Motor cup for a leg drive, 200 a year. Depths run backward from its front joint face.

- Ring gear at the joint: 110 mm flange, 97.96 mm spigot 1.5 deep, eight M3 screws on a 103 mm circle reaching 8.2 deep, one 3 mm dowel between two of them, reaching 3 deep. Behind the spigot a 0.4 mm grease wall, 97.7 mm across, is held in sealant.
- Stator: 56 mm bore, 88 outside, stack from 8 to 32 deep, windings 2.5 mm beyond each end.
- Rotor: runs outside the stator, 95.5 mm across. Its bearings are 24 x 5 mm at 10.5 deep and 21 x 5 at 30.5; their outer rings are bonded.
- Driver: 68 mm board at 39.5 deep, two M2 screws on a 62 mm circle. Its 80 mm cover lands at 37, three M2 screws on 74.6. The transistors under the board, 1 mm high, press 0.5 mm into a 13 x 38 x 2 mm gap pad, which leads their heat into the cup's back.
- Through the back to the board: three 1.6 mm phase leads and a 2.9 mm bundle of five sensor leads, 30 degrees apart on a 63 mm circle, the middle phase lead in line with a cover screw. The rotor's 12 mm shaft ends at 37.8 deep, round an encoder magnet that the board reads.

The drive slides into a 110.4 mm bore. Peak motor torque is 14.3 N m. Heat must get out, and grease must stay off the board.

Almost every surface is round about one axis and several need to run true, so the cup is turned from 6061, then drilled and milled. The aluminium also leads heat from stator and driver to the outside.

A central hub carries the stator outside and both rotor bearings inside, which keeps the air gap concentric. The bearing seats are 0.03 mm over size for retaining compound. The stator sits on 21.5 mm of hub; at peak its bond sees 14.3 N m / (2π x 28² x 21.5 mm³) = 0.14 MPa.

The rotor room is 96.5 mm wide, 0.5 mm clear all round. Only the front 12 mm keeps the full 110 mm, for the M3 threads; behind that the wall is 2 mm. The floor is 2 mm too, and clears the windings by 0.5 mm.

Eight 11 mm holes lighten the hub. They stop 4 mm short of the back, so no grease reaches the driver through them. Two small pads lift the board 2.5 mm off the floor.

CAD program (build123d, mm):

```python
"""Strong housing, the motor cup. z = 0 is the drive's mounting face; the front joint face is at z = -20, and depths run toward -z."""

import math
from types import SimpleNamespace
from build123d import *

LEAD = 0.5
DOWEL_ROOM = 0.1
LARGE = SimpleNamespace(
    name="Large", front="Large", nut="Large", motor="Large", own_gears=True, d=110, ratio=9, torque=(3.6, 10.2),
    pilot=90, plate=6, mount_m=4, mount_n=8, mount_pcd=101, mount_screw=10,
    face=7, boss=64, out_m=5, out_pcd=50, out_thread=12, spigot=30, recess=10, dowel=4, out_dowels=1,
    bearing=(70, 86, 8), nut_d=79, ring_d=87, ring_end=-21.5, planets=3, pin_d=8, pin_hole=7.97, pin_pcd=43.2, shank=8,
    case_m=3, case_pcd=103, case_seat=-3.2, case_screw=25, case_dowel=3, case_dowels=1, register=98, room=96.5, floor=-50.5, back=-53,
    stator=(56, 88, 18), winding=3, floor_gap=1, rotor_d=95.5, disc=(-22.6, -24.9), rotor_bearings=(6802, 6801), hub_top=-30.5, set_back=0)
MEDIUM = SimpleNamespace(
    name="Medium", front="Medium", nut="Medium", motor="Medium", own_gears=False, d=78, ratio=20, torque=(0.97, 2.9),
    pilot=60, plate=5, mount_m=3, mount_n=6, mount_pcd=70, mount_screw=8,
    face=6, boss=42, out_m=4, out_pcd=32, out_thread=10, spigot=20, recess=6, dowel=3, out_dowels=1,
    bearing=(45, 56, 5), nut_d=51, ring_d=62, ring_end=-23, planets=3, pin_d=5, pin_hole=5.07, pin_pcd=32, shank=6,
    case_m=2.5, case_pcd=72, case_seat=-2.7, case_screw=25, case_dowel=2.5, case_dowels=3, register=66, room=66, floor=-43.8, back=-46,
    stator=(30, 58, 11), winding=2.5, floor_gap=1, rotor_d=64.5, disc=(-24, -26), rotor_bearings=(6800, 688), hub_top=-29.3, set_back=0)
SMALL = SimpleNamespace(
    name="Small", front="Small", nut="Small", motor="Small", own_gears=False, d=60, ratio=40, torque=(0.36, 1.08),
    pilot=44, plate=5, mount_m=3, mount_n=6, mount_pcd=53, mount_screw=8,
    face=5.5, boss=28, out_m=3, out_pcd=21, out_thread=9, spigot=12, recess=2.5, dowel=3, out_dowels=3,
    bearing=(30, 41, 5), nut_d=36, ring_d=46, ring_end=-22.5, planets=4, pin_d=4, pin_hole=4.07, pin_pcd=21, shank=6,
    case_m=2, case_pcd=54.6, case_seat=-5.2, case_screw=20, case_dowel=2.5, case_dowels=3, register=50, room=50, floor=-40, back=-42,
    stator=(24, 43, 9), winding=2, floor_gap=1, rotor_d=48.6, disc=(-23.4, -25.4), rotor_bearings=(6800, 688), hub_top=-28, set_back=0)
LARGE.driver = SimpleNamespace(name="Large", cover_d=80, cover_h=13.8, cover_grip=8, board_d=68, screw_pcd=62, lead_pcd=63, socket_y=11,
                               pad=(13, 38), pad_x=-19.5, feeds={"J1": "+48V", "J2": "+48V"})
MEDIUM.driver = SMALL.driver = SimpleNamespace(name="Small", cover_d=60, cover_h=10, cover_grip=7.5, board_d=48, screw_pcd=42, lead_pcd=37, socket_y=8.4,
                                               pad=(7, 23), pad_x=-11.3, feeds={"J1": "+48V_J1", "J2": "+48V_J2"})  # a 5 A fuse at each socket
STRONG = SimpleNamespace(**vars(LARGE) | dict(name="Strong", motor="Strong", torque=(4.8, 14.3), stator=(56, 88, 24), winding=2.5, floor_gap=0.5,
                                              floor=-55, back=-57))
DOWEL_DEPTH = 4
CASE_SPIGOT_H = 1.5
BOND = 0.03
RING_FLANGE = 1.5
GEAR_WALL_T = 0.4
SEALANT = 0.05
BOARD_GAP = 2.5
LEAD_ANGLES = (150, 180, 210)
SENSOR_ANGLE = 120
SENSOR_PCD = 2.4
BALL_BEARINGS = {688: (8, 16, 5), 6800: (10, 19, 5), 6801: (12, 21, 5), 6802: (15, 24, 5)}
X, Y, Z = Vector(1, 0, 0), Vector(0, 1, 0), Vector(0, 0, 1)
CUT = Mode.SUBTRACT


def cos(degrees):
    return math.cos(math.radians(degrees))


def sin(degrees):
    return math.sin(math.radians(degrees))


def bolt_circle(pcd, count, first=0):
    return [(pcd / 2 * cos(first + k * 360 / count), pcd / 2 * sin(first + k * 360 / count)) for k in range(count)]


def across(axis, at):
    """The sketch plane square to an axis: (y, z) across x, (x, z) across y, (x, y) across z."""
    return {"x": Plane.YZ.offset(at), "y": Plane.XZ.offset(-at), "z": Plane.XY.offset(at)}[axis]


def outline(corners, radius=0):
    """A closed sketch through corners, rounded if a radius is given."""
    with BuildSketch() as sketch:
        turn = sum(a[0] * b[1] - a[1] * b[0] for a, b in zip(corners, [*corners[1:], corners[0]]))
        Polygon(*(corners if turn > 0 else corners[::-1]), align=None)
        if radius:
            fillet(sketch.vertices(), radius)
    return sketch.sketch


def panel(u0, u1, v0, v1, radius=0):
    return outline([(u0, v0), (u1, v0), (u1, v1), (u0, v1)], radius)


def prism(sketch, axis, start, end, mode=Mode.ADD):
    """Extrudes a sketch along an axis, between two coordinates."""
    extrude(across(axis, min(start, end)) * sketch, abs(end - start), dir={"x": X, "y": Y, "z": Z}[axis], mode=mode)


def posts(spots, d, axis, start, end, mode=Mode.ADD, at=Location()):
    with Locations(*[at * Location(across(axis, (start + end) / 2)) * Pos(*spot) for spot in spots]):
        Cylinder(d / 2, abs(end - start), mode=mode)


def holes(spots, d, axis, start, end, at=Location()):
    posts(spots, d, axis, start, end, CUT, at)


def chamfered(corners):
    """The points of an outline in which a third figure chamfers its corner."""
    points = []
    for before, corner, after in zip([corners[-1], *corners], corners, [*corners[1:], corners[0]]):
        here = Vector(corner[:2])
        points += [here + (Vector(o[:2]) - here).normalized() * corner[2] for o in (before, after)] if corner[2:] else [here]
    return [(p.X, p.Y) for p in points]


def turned(corners, mode=Mode.ADD, at=Location()):
    """Revolves a half section of (radius, z) corners about z."""
    revolve(at * (Plane.XZ * outline(chamfered(corners))), Axis.Z.located(at), mode=mode)


def case_spots(drive):
    return bolt_circle(drive.case_pcd, drive.mount_n)


def case_dowels(drive):
    return bolt_circle(drive.case_pcd, drive.case_dowels, 180 / drive.mount_n)


def flange_span(drive):
    """Back and front of the ring gear's flange, which lies between the housing and the gear case."""
    back = drive.ring_end + CASE_SPIGOT_H
    return back, back + RING_FLANGE


def cover_spots(driver):
    return bolt_circle(driver.cover_d - 5.4, 3, 60)


def board_spots(driver):
    return bolt_circle(driver.screw_pcd, 2, 90)


def lead_spots(driver):
    return [(driver.lead_pcd / 2 * cos(angle), driver.lead_pcd / 2 * sin(angle)) for angle in LEAD_ANGLES]


def sensor_spots(driver, way=1, pcd=SENSOR_PCD, count=5):
    """The leads of the stator's Hall sensors and thermistor; way is -1 on the driver, which lies face down."""
    x, y = bolt_circle(driver.lead_pcd, 1, SENSOR_ANGLE)[0]
    return [(x + u, -way * (y + v)) for u, v in bolt_circle(pcd, count, SENSOR_ANGLE + 180)]


def stack_span(drive):
    """Back and front of the stator's laminations."""
    back = drive.floor + drive.floor_gap + drive.winding
    return back, back + drive.stator[2]


def rotor_seats(drive):
    """Bore, outside, back and front of the rotor's front and rear bearing."""
    (bore_a, d_a, w_a), (bore_b, d_b, w_b) = (BALL_BEARINGS[number] for number in drive.rotor_bearings)
    front, back = drive.hub_top, drive.back + 1.5
    return (bore_a, d_a, front - w_a, front), (bore_b, d_b, back, back + w_b)


def housing_section(drive):
    (_, front_d, front_back, top), (_, rear_d, rear_back, _) = rotor_seats(drive)
    front, rear = (front_d + BOND) / 2, (rear_d + BOND) / 2
    joint, r, hub, ledge = flange_span(drive)[0], drive.d / 2, drive.stator[0] / 2 - 0.02, drive.driver.board_d / 2 + 0.48
    shoulder, board = stack_span(drive)[0], drive.back - BOARD_GAP
    flange, waist = drive.case_seat - drive.case_screw - 3.8, max(drive.room / 2 + 2, drive.driver.cover_d / 2)
    wall_seat = [(d / 2, drive.ring_end - GEAR_WALL_T - SEALANT) for d in (drive.room, drive.register) if drive.own_gears]
    outside = [(r, drive.back, 0.3)] if drive is SMALL else [(r, flange, 0.3), (waist, flange), (waist, drive.back, 0.3)]
    return [(front, top, 0.3), (hub, top, LEAD), (hub, shoulder), (hub + 1.5, shoulder), (hub + 1.5, drive.floor),
            (drive.room / 2, drive.floor), *wall_seat, (drive.register / 2, joint, 0.3), (r, joint), *outside, (ledge, drive.back),
            (ledge, board, 0.3), (ledge - 6.5, board), (ledge - 6.5, drive.back), (rear_d / 2 - 1, drive.back),
            (rear_d / 2 - 1, rear_back), (rear, rear_back), (rear, front_back, 0.3), (front, front_back)]


drive = STRONG

joint = flange_span(drive)[0]
with BuildPart() as cup:
    turned(housing_section(drive))
    for way in (-1, 1):
        prism(panel(way * 3.5, way * 50, -50, 50), "z", drive.back, drive.back - BOARD_GAP, CUT)
    holes(case_spots(drive), drive.case_m, "z", joint, drive.case_seat - drive.case_screw - 2.3)
    holes(case_dowels(drive), drive.case_dowel + DOWEL_ROOM, "z", joint, joint - DOWEL_DEPTH)
    holes(cover_spots(drive.driver), 2, "z", drive.back, drive.back + 7)
    holes(board_spots(drive.driver), 2, "z", drive.back - BOARD_GAP, drive.floor)
    holes(lead_spots(drive.driver), 3.2, "z", drive.back, drive.floor)
    holes(sensor_spots(drive.driver, pcd=0, count=1), 3.8, "z", drive.back, drive.floor)
    if drive.own_gears:
        holes(bolt_circle(41, 8, 22.5), 11, "z", drive.floor + 2, joint)  # lightening, closed toward the driver

result = cup.part
```
